Rangers open cans and crown-capped bottles with this one: a small opener that folds into the tail of a pocket tool. Make 50,000 a year.

All positions are from its pivot (4.96 mm pin), x outward, with the handle's lock on the -y side of the open tool. Thickness available: 1.8 mm.

The lock's tooth is 2.3 mm wide at the tip, which stands 5.3 from the pivot, and widens at 6° a side. It must hold the tool open against 60 N at the working point, up to 2 N m. It slides round the tang within a radius of 6.3. When the tool is shut, it bears on the +y side about 5 from the pivot and should press the tool onto a 2 mm dowel at (16.5, 4.2). If the lock is held up, a lip at (4, -8.5) should catch the tool 3.5° past straight.

Stay within x = 51 and y = -9, and beyond x = 31 below a line from (31, 6) to (44, 2). Expect wet hands and food acids.

Food and rain call for stainless. Blanked 420 strip, 1.8 mm thick and hardened to 52 HRC, also keeps an edge on the beak.

The beak points to +y at x = 31 and is ground at 40° from one side to pierce and cut a lid. Behind it a recess runs back under a lip, whose point is at x = 22.8. The lip hooks under a can's rim or a cap's skirt while the beak side bears on top.

The recess leaves the neck about 3.5 mm deep near x = 18. With 60 N at the beak, 13 mm further out, it bends to 780 / 3.7 = 210 MPa. The spine swells to y = -8.3 beyond it, so the section over the rest of the recess is no weaker.

At the pivot, a notch with 6° flanks wedges on the lock's tooth. A slope on the other side lets the tooth press the shut tool onto its dowel, and a shoulder at x = 4.45 meets the lip.

The model, in FreeCAD:

```python
"""Opener."""

import FreeCAD as App
import Part
from FreeCAD import Vector
from math import radians, sin, tan

LAND = 0.02  # what a bevel leaves of a cutting edge
TOOL_T = 1.8
EYE_D = 5
DOWEL_D = 2
REST = (77.5, -4.2)  # the dowel in the handle's axes, with this pivot at (94, 0); the shut tool lies turned by 180° there, so in its own axes this is (16.5, 4.2)
RIDE_R = 6.3
TOOTH_TIP, TOOTH_HALF, TOOTH_TAPER = 5.3, 1.15, 6  # tooth and notch have the same flanks, and wedge before the tooth bottoms
flank = lambda side, depth: (side * (TOOTH_HALF + (depth - TOOTH_TIP) * tan(radians(TOOTH_TAPER))), -depth)  # a point of the notch's wall, so far from the tail pivot
FLAT, KICK, SHOULDER_X, SHOULDER_Y = 5, -REST[1] - DOWEL_D / 2, 4.45, -8.4
TAIL_TANG = [(6, KICK, 1), (3, FLAT, 1), (-1, FLAT, 1), (-2.7, 5.7, 0.5), (-6.2, 3.7, 5.8), (-RIDE_R, -5.1, 6.15), flank(-1, 6.15), flank(-1, FLAT), flank(1, FLAT), flank(1, 6),
             (2.4, -6, 0.3), (3.2, -5.2, 0.3), (SHOULDER_X, -5.2, 0.3), (SHOULDER_X, SHOULDER_Y, 0.4), (7.5, SHOULDER_Y, 1.5)]
OPENER = TAIL_TANG + [(11, -6.1, 2), (17.2, -6.1, 3), (23, -8.3, 5), (33, -8.2, 20), (41.4, -7.3, 1), (41.5, -4.8, 1), (38.8, -3.9, 1), (32.3, 3), (30.6, 3),
                      (29.4, -4.7, 0.8), (17.5, -2.8, 1.2), (18.6, 0.6, 1.2), (22.8, 0, 0.4), (21.3, KICK, 1.2)]
OPENER_EDGE, OPENER_BEVEL = [(30.8, 4.3), (29.7, -2.8)], 40


def outline(corners):
    """A closed polyline through (x, y) or (x, y, fillet radius) corners."""
    points = [Vector(c[0], c[1], 0) for c in corners]
    bends = []
    for i, corner in enumerate(corners):
        point = points[i]
        radius = corner[2] if len(corner) > 2 else 0
        if not radius:
            bends.append([point])
            continue
        back = (points[i - 1] - point).normalize()
        ahead = (points[(i + 1) % len(points)] - point).normalize()
        half = back.getAngle(ahead) / 2
        start = point + back * (radius / tan(half))
        middle = point + (back + ahead).normalize() * (radius / sin(half) - radius)
        end = point + ahead * (radius / tan(half))
        bends.append([start, middle, end])
    edges = []
    for i, bend in enumerate(bends):
        if len(bend) == 3:
            edges.append(Part.Arc(*bend).toShape())
        edges.append(Part.LineSegment(bend[-1], bends[(i + 1) % len(bends)][0]).toShape())
    return Part.Wire(edges)


def bevel(edge, z, angle):
    """What the wheel takes off along a straight edge: the metal lies to its left and rises from z at angle (falls, if negative)."""
    origin = Vector(edge[0][0], edge[0][1], z)
    along, slope, rise = Vector(edge[1][0], edge[1][1], z) - origin, tan(radians(angle)), 4 if angle > 0 else -4
    left = Vector(-along.y, along.x, 0).normalize()
    corners = [(-1, -slope), (rise / slope, rise), (-1, rise)]
    points = [origin + left * x + Vector(0, 0, y) for x, y in corners]
    return Part.Face(Part.makePolygon(points + points[:1])).extrude(along)


def flat_tool(corners, thickness):
    """A flat piece with its pivot hole at the origin."""
    plate = Part.Face(outline(corners)).extrude(Vector(0, 0, thickness))
    return plate.cut(Part.makeCylinder(EYE_D / 2, thickness + 2, Vector(0, 0, -1)))


blank = flat_tool(OPENER, TOOL_T)

result = blank.cut(bevel(OPENER_EDGE, TOOL_T - LAND, -OPENER_BEVEL))
Part.show(result)
```
